Each planetary stage of a robot gearbox needs a fixed internal gear that is also a section of its outer case, 26 mm long between two housings. It meshes with three 27-tooth planets of module 0.9, 20° pressure angle and profile shift 0.5, on a 41.5 mm pin circle; their teeth run between 2.5 and 20.5 mm from the first housing. Both housings centre on it with 69.99 mm spigots, 2 mm long. Eight M5 tie screws pass through on an 80 mm circle. At 40 mm radius, midway between two of the screws, a 4 mm dowel stands up to 5.9 mm out of the first housing, and another in line with it must stand 5 mm into the second. The teeth hold back 160 N m in an emergency stop. Inside is grease, outside dust and damp, and the robot leaves 100 mm of width. At two per gearbox, 3,000 are made a year.

Teeth, centring and case wall are one piece, so hardening distortion would spoil all three. The ring is cut from pre-treated 42CrMo4 and not hardened afterwards. Its outside has a nickel finish.

It has 72 teeth, shifted by 1.1 modules to suit the planets. In a stop each mesh carries 160,000 / (3 × 32.4) = 1,650 N. The teeth are 18 mm long, to cover the planets' whole range. The roots lie on 69.0 mm and both registers are 70 mm, so a broach passes straight through. Registers and the broach's guide are turned in one chucking.

The outside is 90 mm. That centres the 5.5 mm screw holes in the wall, with 2.25 mm of steel on each side. The first housing's dowel enters a radial slot 6 mm deep, which takes up any error in its distance from the axis. The second dowel is pressed into a 4 mm hole above it.

The part in build123d (millimetres):

```python
"""Ring gear."""

from math import acos, cos, pi, radians, sin, tan
from build123d import *

BODY = 90
EDGE = 0.5  # lead-in on turned edges
SMALL_EDGE = 0.3
SLIP = 0.03  # of the slot over its dowel
CLEARANCE = {5: 5.5, 6: 6.6}
SCREW = 5
TIE_CIRCLE, TIE_COUNT = 80, 8
TIE_START = 180 / TIE_COUNT
DOWEL_D = 4
DOWEL_IN = 5
DOWEL_AT = (TIE_CIRCLE / 2, 0)
DOWEL_SLOT_W, DOWEL_SLOT_L, DOWEL_SLOT_DEPTH = DOWEL_D + SLIP, 5, DOWEL_IN + 1  # under each ring gear and under the housing on it
RING_L = 26
SPIGOT_D = 70
MODULE, PRESSURE_ANGLE, THINNING = 0.9, 20, 0.015  # the thinning widens each tooth gap, for backlash
SUN_TEETH = 18
PLANET_TEETH = 27
RING_TEETH = SUN_TEETH + 2 * PLANET_TEETH
SUN_SHIFT, PLANET_SHIFT = 0.1, 0.5  # modules
RING_SHIFT = SUN_SHIFT + 2 * PLANET_SHIFT
RING_TIP_D, RING_TEETH_FROM, RING_TEETH_TO = 65.2, 2.5, 20.5


def steps(start, *rows):
    """Turned steps (diameter, from, to), from a start and rows of (diameter, to)."""
    ends = [start] + [to for _, to in rows]
    return [(d, ends[k], to) for k, (d, to) in enumerate(rows)]


RING_OUTSIDE = steps(0, (BODY, RING_L))
RING_INSIDE = steps(0, (SPIGOT_D, RING_TEETH_FROM), (RING_TIP_D, RING_TEETH_TO), (SPIGOT_D, RING_L))


def polar(radius, angle):
    return (radius * cos(angle), radius * sin(angle))


def circle_of(d, count, start=0):
    """Evenly spaced places on a circle."""
    return [polar(d / 2, radians(start + 360 * k / count)) for k in range(count)]


TIE_HOLES = circle_of(TIE_CIRCLE, TIE_COUNT, TIE_START)


def contour(rows, bore=False, edge=EDGE):
    """The corners (r, z) of turned steps, with a chamfer on each edge that stands out."""
    side, points = -1 if bore else 1, []
    for k, (d, start, end) in enumerate(rows):
        drops = [side * (d - rows[n][0]) / 2 if 0 <= n < len(rows) else d for n in (k - 1, k + 1)]
        size = edge if end - start > 2 * edge else SMALL_EDGE
        if end - start <= 2 * size:  # a low land stays square
            drops = [0, 0]
        points += [(d / 2 - side * size, start), (d / 2, start + size)] if drops[0] > size else [(d / 2, start)]
        points += [(d / 2, end - size), (d / 2 - side * size, end)] if drops[1] > size else [(d / 2, end)]
    return points


def half_section(outside, inside=None, grooves=()):
    """The sketch to revolve between an outer and an inner contour; grooves are (diameter, from, to, open toward +1 or -1)."""
    inside = inside or [(0, outside[0][1]), (0, outside[-1][1])]
    with BuildSketch(Plane.XZ, mode=Mode.PRIVATE) as half:
        Polygon(*outside, *reversed(inside), align=None)
        for d, start, end, side in grooves:
            with Locations((d / 2, start)):
                Rectangle(d / 4, end - start, align=(Align.MIN if side > 0 else Align.MAX, Align.MIN), mode=Mode.SUBTRACT)
    return half.sketch


def turned(outside, inside=None, grooves=(), edge=EDGE):
    return half_section(contour(outside, edge=edge), inside and contour(inside, True, edge), grooves)


def holes(plane, places, d, depth=None):
    with Locations(plane), Locations(*places):
        Hole(d / 2, depth)


def level(z):
    return Plane.XY.offset(z)


def dowel_slot(turn=0):
    """Lies along the radius: the spigot alone centres the piece, and the dowel only clocks it."""
    with BuildSketch(mode=Mode.PRIVATE) as slot:
        with PolarLocations(TIE_CIRCLE / 2, 1, turn):
            SlotOverall(DOWEL_SLOT_L, DOWEL_SLOT_W)
    extrude(slot.sketch, DOWEL_SLOT_DEPTH, mode=Mode.SUBTRACT)


def gap_flank(teeth, shift, internal=False):
    """One involute flank of a tooth gap as (radius, angle from the gap's middle), from the inside outward."""
    pitch_radius, way = MODULE * teeth / 2, -1 if internal else 1
    base, middle = pitch_radius * cos(radians(PRESSURE_ANGLE)), pitch_radius + shift * MODULE
    width = MODULE * (pi / 2 - 2 * way * shift * tan(radians(PRESSURE_ANGLE))) + THINNING
    involute = lambda r: tan(acos(base / r)) - acos(base / r)
    inner = RING_TIP_D / 2 - 0.1 if internal else max(base, middle - 1.25 * MODULE)
    radii = [inner + (middle + 1.25 * MODULE - inner) * (k / 5) ** 1.5 for k in range(6)]
    return [(r, width / (2 * pitch_radius) + way * (involute(r) - involute(pitch_radius))) for r in radii]


def tooth_gaps(teeth, shift, internal=False):
    """All gaps of a spur gear. On +x an outer gear has a tooth and a ring has a gap."""
    flank, root = gap_flank(teeth, shift, internal), MODULE * (teeth / 2 + shift - 1.25)
    left, right = ([polar(r, way * angle) for r, angle in flank] for way in (1, -1))
    floor = [] if internal or flank[0][0] < root + 0.01 else [polar(root, way * flank[0][1]) for way in (1, -1)]
    with BuildSketch(mode=Mode.PRIVATE) as gap:
        with BuildLine():
            Spline(*left)
            Line(left[-1], right[-1])
            Spline(*right)
            Polyline(left[0], *floor, right[0])
        make_face()
    with BuildSketch(mode=Mode.PRIVATE) as gaps:
        with PolarLocations(0, teeth, 0 if internal else 180 / teeth):
            add(gap.sketch)
    return gaps.sketch


with BuildPart() as ring:
    revolve(turned(RING_OUTSIDE, RING_INSIDE), Axis.Z)
    holes(level(RING_L), TIE_HOLES, CLEARANCE[SCREW])
    holes(level(RING_L), [DOWEL_AT], DOWEL_D)
    dowel_slot()
    extrude(tooth_gaps(RING_TEETH, RING_SHIFT, internal=True), RING_L, dir=(0, 0, 1), mode=Mode.SUBTRACT)

result = ring.part
```
